Design the link that passes the elbow drive's motion from a crank at a robot's shoulder to a lever at its elbow.

It joins two pins 705 mm apart, parallel to y. On each sits a double-row ball bearing, 52 mm outside and 20.6 mm wide, centred on y = 0. Discs 58 mm across stand on each pin at y = ±15.4 and turn against the link.

Crank and lever are 240 mm long. At the end of travel, 66° from square, the drive's 2,000 N m peak acts on a lever of only 98 mm: 20 kN, pull or push. There the link's middle may come no nearer to the upper arm than 17 mm from the line of centres. At the other end, a pad on the arm must meet the link's upper end 36 mm from its pin's centre. Sideways, 70 mm is free each way between the ends. Oil mist and spatter. 300 a year.

The 20 kN load reverses, so the link must neither stretch apart nor buckle. Ductile iron, sand cast, gives eyes and shank in one piece without welds beside the bearings.

Each eye is 72 mm across, which sets the 36 mm that the pad needs, and 30 mm wide, 0.4 mm clear of the discs. The bearing goes in from one side against a shoulder with a 44 mm hole. Through the eye's centre about 640 mm² remains: 20,000 / 640 = 31 MPa.

The shank is 30 mm deep, so it keeps 15 mm from the line of centres where 17 is allowed. It widens to 72 mm at mid-length. A long pocket in one face leaves an 11 mm web between two flanges and takes out weight. Its second moment is about 86,000 mm⁴ at mid-length and 65,000 mm⁴ near the pocket's ends; even the smaller puts buckling over 705 mm above 200 kN.

Only the side faces and bearing seats are machined.

CAD program (build123d, mm):

```python
"""Parallel rod."""

import math
from collections import namedtuple
from build123d import *

Cut = namedtuple("Cut", "kind at out d depth core lead fine run", defaults=[0, 0, 0, None])  # fine: the pitch of a fine thread; run: from a slot's middle to the centre of one end
PITCH = {3: 0.5, 4: 0.7, 5: 0.8, 6: 1, 8: 1.25, 10: 1.5, 12: 1.75, 16: 2, 20: 1.5, 25: 1.5, 32: 1, 36: 1.5}
CENTRE = [(0, 0)]
RING_PRESS = {15: 0.01, 17: 0.01, 19: 0.008, 26: 0.01, 30: 0.012, 37: 0.012, 40: 0.012, 42: 0.012, 52: 0.015, 110: 0.012}  # by outside diameter; ball bearings have C3 clearance, and keep some
LEAD_IN = 0.6
FACED = ("back face", "spot face")


def polar(r, angle, about=(0, 0)):
    return about[0] + r * math.cos(math.radians(angle)), about[1] + r * math.sin(math.radians(angle))


def corners(a, b, about=(0, 0)):
    return [(about[0] + i * a, about[1] + j * b) for i, j in ((1, 1), (-1, 1), (-1, -1), (1, -1))]


def normal(way):
    if isinstance(way, Plane):
        return way.z_dir
    return Vector(*(float(way[0] + "1") * (k == way[1]) for k in "XYZ"))


def spot(way, level, p=(0, 0)):
    """A point on the face that looks along way ("+Y", or a Plane); p holds its other two coordinates."""
    if isinstance(way, Plane):
        return way.from_local_coords((*p, level))
    return Vector({"X": (level, *p), "Y": (p[0], level, p[1]), "Z": (*p, level)}[way[-1]])


def cuts_of(kind):
    return lambda way, level, points, d, depth, core=0: [Cut(kind, spot(way, level, p), normal(way), d, depth, core) for p in points]


drilled, tapped, threaded, reamed, sunk, countersunk, seat, bored, spigot = map(cuts_of, ("drill", "tap", "tap through", "ream", "sink", "countersink", "seat", "bore", "spigot"))


def piloted(way, level, points, d, depth):
    """Seats with a lead-in chamfer."""
    return [cut._replace(lead=LEAD_IN) for cut in seat(way, level, points, d, depth)]


def housed(way, level, points, d, depth, press=0):
    """Seats that grip a bearing's outer ring."""
    return piloted(way, level, points, d - (press or RING_PRESS.get(d, 0.03)), depth)


def pitch_of(cut):
    return cut.fine or PITCH[cut.d]


O_UPPER = 705
ROD_EYE, ROD_WIDE = 72, 30
ROD_ROWS = [(24, 40, 26), (60, 34, 30), (130, 30, 62), (352, 30, 72), (575, 30, 62), (645, 34, 30), (681, 40, 26)]  # z, deep, wide
ROD_CUTS = housed("-Y", -ROD_WIDE / 2, [(0, 0), (0, O_UPPER)], 52, 25.3)


def outline(points, r=0):
    face = Face(Wire.make_polygon([Vector(p) for p in points]))
    face = face if face.normal_at().Z > 0 else Face(Wire.make_polygon([Vector(p) for p in points[::-1]]))
    return face.fillet_2d(r, face.vertices()) if r else face


def oblong(wide, high, r=0, about=(0, 0)):
    return outline(corners(wide / 2, high / 2, about), r)


def span(a0, a1, b0, b1, r=0):
    return oblong(abs(a1 - a0), abs(b1 - b0), r, ((a0 + a1) / 2, (b0 + b1) / 2))


def disc(d, about=(0, 0)):
    return Face(Wire.make_circle(d / 2, Plane((*about, 0))))


def belt_round(lobes, less=0):
    """The outline drawn taut round circles (a, b, radius), which are listed anticlockwise."""
    lobes = [(a, b, r - less) for a, b, r in lobes]
    pairs = list(zip(lobes, lobes[1:] + lobes[:1]))
    leave = [math.degrees(math.atan2(q[1] - p[1], q[0] - p[0]) - math.acos((p[2] - q[2]) / math.dist(p[:2], q[:2]))) for p, q in pairs]
    edges = []
    for k, (p, q) in enumerate(pairs):
        wrap = (leave[k] - leave[k - 1]) % 360
        edges.append(Edge.make_three_point_arc(*(polar(p[2], leave[k - 1] + wrap * t, p) for t in (0, 0.5, 1))))
        edges.append(Edge.make_line(polar(p[2], leave[k], p), polar(q[2], leave[k], q)))
    return Face(Wire(edges))


def slot(wide, travel, about=(0, 0), swing=0):
    """The room of a round pin that moves by travel each way."""
    return belt_round([(*polar(s * travel, swing, about), wide / 2) for s in (1, -1)])


def even(rows, count=18):
    """Rows at even steps, on curves that pass through the given ones without overshooting them."""
    steps = [math.dist(a, b) for a, b in zip(rows, rows[1:])]
    rates = [[(v - u) / h for u, v in zip(a, b)] for a, b, h in zip(rows, rows[1:], steps)]
    slopes = [rates[0], *([2 * p * q / (p + q) if p * q > 0 else 0 for p, q in zip(a, b)] for a, b in zip(rates, rates[1:])), rates[-1]]
    out = []
    for i in range(count):
        s, k = i * sum(steps) / (count - 1), 0
        while k < len(steps) - 1 and s > steps[k]:
            s, k = s - steps[k], k + 1
        t, h = s / steps[k], steps[k]
        out.append([(1 + 2 * t) * (1 - t) ** 2 * a + t * (1 - t) ** 2 * h * p + t * t * (3 - 2 * t) * b + t * t * (t - 1) * h * q for a, b, p, q in zip(rows[k], rows[k + 1], slopes[k], slopes[k + 1])])
    return out


def lay(axis, level, sketch):
    plane = axis.offset(level) if isinstance(axis, Plane) else {"X": Plane.YZ.offset(level), "Y": Plane.XZ.offset(-level), "Z": Plane.XY.offset(level)}[axis]
    return plane * sketch


def slab(axis, start, end, sketch, mode=Mode.ADD):
    """Extrudes one sketch or several along an axis, from one level to another."""
    along = spot(axis, end) - spot(axis, start)
    extrude([lay(axis, start, s) for s in (sketch if isinstance(sketch, list) else [sketch])], along.length, along.normalized(), mode=mode)


def boss(axis, start, end, d, points=CENTRE, mode=Mode.ADD):
    slab(axis, start, end, [disc(d, p) for p in points], mode)


def blend(axis, sections, ruled=True, mode=Mode.ADD):
    loft([lay(axis, level, sketch) for level, sketch in sections], ruled=ruled, mode=mode)


def cutter(cut):
    """The room that one hole, seat or spigot takes, with its mouth at z = 0."""
    r, deep, over, point = cut.d / 2, -cut.depth, 0.01, 0.6
    if cut.kind == "slot":
        return Solid.extrude(slot(cut.d, cut.run.length), (0, 0, deep))
    if cut.kind in FACED:
        return Solid.extrude(oblong(cut.d, cut.d, cut.core) if cut.core else disc(cut.d), (0, 0, deep))
    if cut.kind == "tap":
        core, floor = round(cut.d - pitch_of(cut), 1) / 2, deep - 2 * pitch_of(cut)
        section = [(0, over), (r, over), (r, deep), (core, deep), (core, floor), (0, floor - point * core * (cut.d < 25))]
    elif cut.kind == "ream" and cut.d <= max(13, 2 * cut.depth):
        drill = r - 0.04
        section = [(0, over), (r, over), (r, deep), (drill, deep), (drill, deep - 0.95), (0, deep - 1 - point * (drill - 0.06))]
    elif cut.kind == "ream":
        section = [(0, over), (r, over), (r, deep), (r - 0.25, deep), (r - 0.25, deep - 1), (0, deep - 1)]
    elif cut.kind == "countersink":
        section = [(0, over), (cut.core / 2 + over, over), (r, r - cut.core / 2), (r, deep - over), (0, deep - over)]
    else:
        deep -= over * (cut.kind in ("drill", "tap through"))
        section = [(cut.core / 2, 0), *[(r + cut.lead, 0)] * bool(cut.lead), (r, -cut.lead), (r, deep), (cut.core / 2, deep)]
    return Solid.revolve(Plane.XZ * outline(section), 360, Axis.Z)


def bore(cuts):
    for kind in dict.fromkeys((c.kind, c.d) for c in cuts):
        add([Plane(c.at, x_dir=c.run, z_dir=c.out).location * cutter(c) for c in cuts if (c.kind, c.d) == kind], mode=Mode.SUBTRACT)


cuts = ROD_CUTS

eyes = [(0, 0), (0, O_UPPER)]
with BuildPart() as rod:
    blend("Z", [(z, oblong(deep, wide, 9)) for z, deep, wide in even(ROD_ROWS)], ruled=False)
    boss("Y", -ROD_WIDE / 2, ROD_WIDE / 2, ROD_EYE, eyes)
    boss("Y", -ROD_WIDE / 2, ROD_WIDE / 2, 44, eyes, Mode.SUBTRACT)
    blend("X", [(-18, span(-23, 23, 140, 565, 16)), (4, span(-18, 18, 145, 560, 12))], mode=Mode.SUBTRACT)
    bore(cuts)

result = rod.part
```
